- Stands between a lift's moving round guard and the cables that cross in front of it, and gives those cables something to be tied to.
- Datum: lift axis on the floor; x forward, z up.
- Guard: 300 mm outside diameter. It rises and falls 60 mm, and its lower edge comes down to z = 210. It does not turn.
- Fixed frame above: underside at z = 263, M4 threads 167 mm from the axis at -45°, 0° and 45°.
- Cables: about a dozen, 3 to 6.5 mm thick, crossing between z = 199 and 246 over roughly 50° to each side. They must never touch the guard.
- Lift motor in front: a flat face at x = 168, from y = -92 to -31.
- Load: the cables' weight and the pull of their ties.
- Dry and enclosed.
- 300 a year.

Cables weigh little, so the shield is 1.5 mm DC01, laser-cut, bent and zinc-plated. Three flat faces, joined by two 45° folds, follow the guard closely enough and need only a brake, where a curved sheet would need rolling as well.

The faces lie 155 mm from the axis, so the guard passes with 5 mm of air. Their outside at 156.5 mm leaves 11.5 mm to the motor, room for one layer of the thickest cable. The sheet hangs from z = 258.5 down to 196, below the lowest cable and below the guard's lowest edge.

At the top a tab in the middle of each face, 40 mm wide, turns outward under the frame, with a hole for its M4 screw. Each face has twelve slots of 6 x 3 mm in a 42 x 17 mm grid, so a tie can hold a cable at any of the heights used.

The part in FreeCAD (millimetres):

```python
"""Cable shield. It hangs from the top frame, between the lift's guard and the front bay. The cables that cross there are tied to its outside."""

import FreeCAD as App
import Part
from FreeCAD import Vector
from math import cos, radians, sin, tan


def polar(r, angle, about=(0, 0)):
    return about[0] + r * cos(radians(angle)), about[1] + r * sin(radians(angle))


CLEAR = {3: 3.4, 4: 4.5, 5: 5.5, 6: 6.6, 8: 9}
TIER_Z = 275
SKIN = 1.5
SKIN_R = 1.5
FRAME_T = 12
FRAME_Z = TIER_Z - FRAME_T
SHIELD_R, SHIELD_Z, SHIELD_FOLD, SHIELD_TAB, SHIELD_SCREW_R = 155, 196, 45, (20, 40), 167
SHIELD_FACES = (-SHIELD_FOLD, 0, SHIELD_FOLD)
TIE_SLOT, SHIELD_TIES = (6, 3), (42, 17)
ORIGIN = Vector(0, 0, 0)
UP = Vector(0, 0, 1)
FORE = Vector(1, 0, 0)


def outline(*corners):
    """A flat shape through corners (x, y) or (x, y, radius)."""
    points = [Vector(c[0], c[1], 0) for c in corners]
    bends = []
    for i, corner in enumerate(corners):
        p = points[i]
        if len(corner) == 2:
            bends.append((p, None, p))
            continue
        radius = corner[2]
        before = (points[i - 1] - p).normalize()
        after = (points[(i + 1) % len(points)] - p).normalize()
        angle = before.getAngle(after) / 2
        reach = radius / tan(angle)
        middle = p + (before + after).normalize() * (radius / sin(angle) - radius)
        bends.append((p + before * reach, middle, p + after * reach))
    edges = []
    for (start, middle, end), following in zip(bends, bends[1:] + bends[:1]):
        if middle is not None:
            edges.append(Part.Arc(start, middle, end).toShape())
        edges.append(Part.LineSegment(end, following[0]).toShape())
    return Part.Face(Part.Wire(edges))


def angle_section(x, y, t, r):
    """Sheet bent square at the origin, with legs x and y over the outside."""
    tx, ty = t * x / abs(x), t * y / abs(y)
    return outline((0, 0, r + t), (x, 0), (x, ty), (tx, ty, r), (tx, y), (0, y))


SHIELD_HOLES = [polar(SHIELD_SCREW_R, a) for a in SHIELD_FACES]

t, r, top, half = SKIN, SKIN_R, FRAME_Z - 3 * SKIN, SHIELD_FOLD / 2


def folds(apothem, radius):
    return [(*polar(apothem / cos(radians(half)), k * half), *([radius] if abs(k) == 1 else [])) for k in (-3, -1, 1, 3)]


part = outline(*folds(SHIELD_R + t, r + t), *folds(SHIELD_R, r)[::-1]).extrude(UP * (top - SHIELD_Z))
part.translate(UP * SHIELD_Z)

for side in (1, -1):
    corner = Vector(SHIELD_R - 2 * t, side * SHIELD_R * tan(radians(half)) - 2 * t, SHIELD_Z)
    end = Part.makeBox(4 * t, 4 * t, top - SHIELD_Z, corner)
    part = part.cut(end.rotated(ORIGIN, UP, side * SHIELD_FOLD))  # square ends

section = angle_section(SHIELD_TAB[0], -4 * t, t, r).rotated(ORIGIN, FORE, 90)
section.translate(Vector(SHIELD_R, -SHIELD_TAB[1] / 2, FRAME_Z))
tab = section.extrude(Vector(0, SHIELD_TAB[1], 0))

tabs, cuts = [], []
for a in SHIELD_FACES:
    tabs.append(tab.rotated(ORIGIN, UP, a))
    for i in (-1, 0, 1):
        for j in (-1.5, -0.5, 0.5, 1.5):
            y = i * SHIELD_TIES[0] - TIE_SLOT[0] / 2
            z = (SHIELD_Z + top) / 2 + j * SHIELD_TIES[1] - TIE_SLOT[1] / 2
            slot = Part.makeBox(t, TIE_SLOT[0], TIE_SLOT[1], Vector(SHIELD_R, y, z))
            cuts.append(slot.rotated(ORIGIN, UP, a))

for x, y in SHIELD_HOLES:
    cuts.append(Part.makeCylinder(CLEAR[4] / 2, t, Vector(x, y, FRAME_Z - SKIN)))

part = part.multiFuse(tabs).removeSplitter()
result = part.cut(cuts).removeSplitter()
Part.show(result)
```
